The neck of a robot's welding torch carries current, gas and wire from the clamp on the robot to the tip.

- Upper end: enters a brass socket, 16 mm bore and 14 mm deep, pointing straight down.
- Lower end: takes the tip body's spigot, 9.75 mm across and 12 mm long. That end lies 135.9 mm below the upper one and 59.4 mm to the side, and points 45° from the vertical.
- Both joints are silver-brazed and gas-tight.
- 350 A at 60 % duty, beside the arc.
- A wire liner, 4 mm thick, runs through it; a tight curve makes the wire drag.
- A crash pushes with 30 N at the wire's end, 240 mm from the socket, before a sensor stops the robot.
- 400 a year.

Current and heat ask for copper. A tube of 15.875 mm with a 3 mm wall fits the socket outside and the spigot inside, so neither end needs machining. Its 121 mm² carry 350 A at 2.9 A/mm², which loses only about 3 W over the whole neck. The arc is the real source of heat.

Brazing leaves the copper soft, so the crash load counts: 30 N × 240 mm on a section modulus of 334 mm³ is 22 MPa, well below the 50 or so at which soft copper yields.

One bend of 45° brings the tip to its place. A radius of 100 mm, over six tube diameters, lets the wire slide easily and the tube bend without flattening much. It still leaves 35 mm straight above and 43 mm below, enough for both brazed joints and for the bender's clamp. Nickel plating keeps the copper from tarnishing under its PTFE sleeve.

The model, in build123d:

```python
"""Torch neck."""

import math
from build123d import *

CENTRE = (0, 0)


def polar(r, angle, at=CENTRE):
    return at[0] + r * math.cos(math.radians(angle)), at[1] + r * math.sin(math.radians(angle))


WRIST_LENGTH = 220
TOOL_AHEAD, TOOL_ASIDE, NECK_ANGLE = 310, 135.5, 45
NECK_START = -318
NECK_D = 15.875
NECK_WALL = 3
NECK_BEND_R = 100
NECK_TAIL = 84
NECK_CORNER = -WRIST_LENGTH - TOOL_AHEAD + TOOL_ASIDE / math.tan(math.radians(NECK_ANGLE))
NECK_HEAD = NECK_START - NECK_CORNER
outside = NECK_D
bore = NECK_D - 2 * NECK_WALL
start = 0

x, z = polar(NECK_TAIL, NECK_ANGLE - 90, (0, -NECK_HEAD))
with BuildPart() as part:
    with BuildLine():
        FilletPolyline((0, 0, start), (0, 0, -NECK_HEAD), (x, 0, z), radius=NECK_BEND_R)
    with BuildSketch(Plane.XY.offset(start)):
        Circle(outside / 2)
        Circle(bore / 2, mode=Mode.SUBTRACT)
    sweep()

result = part.part
```
